- Datum: tool-side face of the outer ring of a robot's last bearing, on the tool axis; z toward the tool.
- The part must clamp that ring, hold the shaft seal and shield it from chips and coolant.
- Housing: 41 bore round the bearing; end face at z = 1.97, 59.5 across, with eight M2.5 threads, 6 deep, on a 48.5 circle, first at 22.5°.
- Seal: 30 × 37 × 4, running on the tool flange's 30 mm neck.
- Tool flange: widens to 40 at z = 5; its front face is at z = 16.5. Tool plates may be wider than the flange, so stay 5 behind that face.
- Zero gauge: one pin enters the tool flange 15.75 from the axis. The other, 4 mm, needs a hole here 25 from the axis, at 0°.
- The clamping force, knocks and the pull of the tool with its 3 kg load act on it: nothing else stops the ring toward the tool. Make 250 a year.

The seal must run true to the bearing, so the cap centres itself in the housing bore that holds the bearing. Spigot and seal bore are turned in one setting, from C45, then nickel-plated with the fits masked.

The spigot is 40.9 across and 2 long. The housing leaves 1.97, so the ring is nipped by 0.03 before the faces meet. The 37 seal bore runs to z = 4.5, which keeps a 4 mm seal half a millimetre off the bearing.

Beyond it the bore opens to 40.5 round the 40 mm tool flange. That 0.25 gap, 5 long, keeps chips from the seal's lip. The front ends at z = 10, which leaves 6.5 behind a tool plate.

Eight counterbores, 5 across and 3 deep, hide the M2.5 heads; an M2.5 × 10 has 5 mm in the thread. Flung outward at 10 g, the 3 kg load pulls with 300 N, under 40 N a screw, and each clamps with some 2 kN. The gauge hole is reamed 5 deep. A 2.5 radius takes off the outer edge.

The part in CadQuery (millimetres):

```python
"""Bearing cap. z runs from the wrist's centre: the brief's z = 0, the face of the bearing's outer ring, is z = 78.5 here."""

import cadquery as cq

MASTER_D = 4
CLEAR = {2.5: 2.9, 3: 3.4, 4: 4.5, 5: 5.5, 6: 6.6, 8: 9, 10: 11}
SPOT = {2.5: 5, 3: 6, 4: 8, 8: 16, 10: 22}  # counterbores and spot faces

ROLLER_OD, ROLLER_WIDTH = 41, 8
TOOL_SEAL_OD, TOOL_SEAL_WIDTH = 37, 4
CUP_BOTTOM = 68.5
CLAMP_THICK = 2
ROLLER_FROM = CUP_BOTTOM + CLAMP_THICK
ROLLER_TO = ROLLER_FROM + ROLLER_WIDTH
BEAD_D = 59.5
BEAD_TO = 88.5
BEAD_EDGE = 2.5
BEAD_SPIGOT, BEAD_PLAY = 2, 0.1  # the cap's spigot, in the housing bore that holds the bearing, centres its seal
BEAD_SEAM = ROLLER_TO + BEAD_SPIGOT
BEAD_SCREW, BEAD_PCD, BEAD_COUNT, BEAD_FIRST = 2.5, 48.5, 8, 22.5
TOOL_SEAL_TO = ROLLER_TO + TOOL_SEAL_WIDTH + 0.5
TOOL_D = 40
J6_MASTER_AT, J6_MASTER_DEPTH = (25, 0), 5  # a two-pin gauge spans this hole in the cap and the tool's dowel hole


def reamed(d, at, top, depth):
    """The cutter for a blind reamed hole, which is drilled 1 deeper."""
    r, core, drilled = d / 2, d / 2 - 0.1, depth + 1
    return (
        cq.Workplane("XZ")
        .polyline([(0, 0), (r, 0), (r, -depth), (core, -depth), (core, -drilled), (0, -drilled - 0.36 * core)])
        .close()
        .revolve(360, (0, 0, 0), (0, 1, 0))
        .translate((*at, top))
    )


SPIGOT_R = (ROLLER_OD - BEAD_PLAY) / 2
SEAL_R = TOOL_SEAL_OD / 2
TOOL_R = TOOL_D / 2 + 0.25
CHAMFER = 0.3
SPOT_DEPTH = 3

cap = (
    cq.Workplane("XZ")
    .moveTo(SEAL_R, ROLLER_TO)
    .lineTo(SPIGOT_R - CHAMFER, ROLLER_TO)
    .lineTo(SPIGOT_R, ROLLER_TO + CHAMFER)
    .lineTo(SPIGOT_R, BEAD_SEAM)
    .lineTo(BEAD_D / 2, BEAD_SEAM)
    .lineTo(BEAD_D / 2, BEAD_TO - BEAD_EDGE)
    .tangentArcPoint((BEAD_D / 2 - BEAD_EDGE, BEAD_TO), relative=False)
    .lineTo(TOOL_R, BEAD_TO)
    .lineTo(TOOL_R, TOOL_SEAL_TO)
    .lineTo(SEAL_R + CHAMFER, TOOL_SEAL_TO)
    .lineTo(SEAL_R, TOOL_SEAL_TO - CHAMFER)
    .close()
    .revolve(360, (0, 0, 0), (0, 1, 0))
)
cap = (
    cap.faces(">Z")
    .workplane(origin=(0, 0, BEAD_TO))
    .polarArray(BEAD_PCD / 2, BEAD_FIRST, 360, BEAD_COUNT)
    .cboreHole(CLEAR[BEAD_SCREW], SPOT[BEAD_SCREW], SPOT_DEPTH)
)
cap = cap.cut(reamed(MASTER_D, J6_MASTER_AT, BEAD_TO, J6_MASTER_DEPTH))

result = cap
```
